Two 6002 ball bearings, 15 × 32 × 9 mm, share an axle in the knee of a powered leg frame. A shoulder in their housing keeps the outer rings 15 mm apart; this piece does the same for the inner rings, whose side faces reach out to 20.4 mm diameter. A lock nut on the 15 mm axle clamps rings and spacer together with about 5 kN, and the balls must not feel that force. It turns with the axle, indoors, and four are wanted a year.

Only the length is critical. If the spacer were shorter than the housing's shoulder, the nut would squeeze the balls between the rings; if longer, pressing in the outer rings would. It is 15 mm long, and both ends are faced to match the shoulder of the housing it goes into.

Turning from bar gives two square, parallel ends. The bore is 15.1 mm, so the sleeve slides over the axle and leaves the bearings to locate it. The outside is 19 mm, which keeps it on the inner ring and away from seal and balls.

Chamfers of 0.5 mm at the bore keep burrs off the axle and leave 80 mm² of end face. Under 5 kN that is 63 MPa, well within S235, so nothing stronger is needed. Zinc plating keeps off rust.

The model, in OpenSCAD:

```openscad
// Knee sleeve.

$fn = 96;

// Knee kit
kit_bore = 15;
width = 9;
ring = 20.4;
flange_t = 6;
end = 40;

LEAD_IN = 0.5;

// Bearing stations
first = flange_t + 1;
second = end - width;

// Bore, outside and length: as long as the housing's shoulder, so that neither the press nor the nut loads the balls.
bore = kit_bore + 0.1;
outside = floor(ring) - 1;
length = second - first - width;

// The section (r, z) of a turned piece.
module turned(points) {
    rotate_extrude()
        polygon(points);
}

turned([
    [bore / 2 + LEAD_IN, 0],
    [outside / 2, 0],
    [outside / 2, length],
    [bore / 2 + LEAD_IN, length],
    [bore / 2, length - LEAD_IN],
    [bore / 2, LEAD_IN]
]);
```
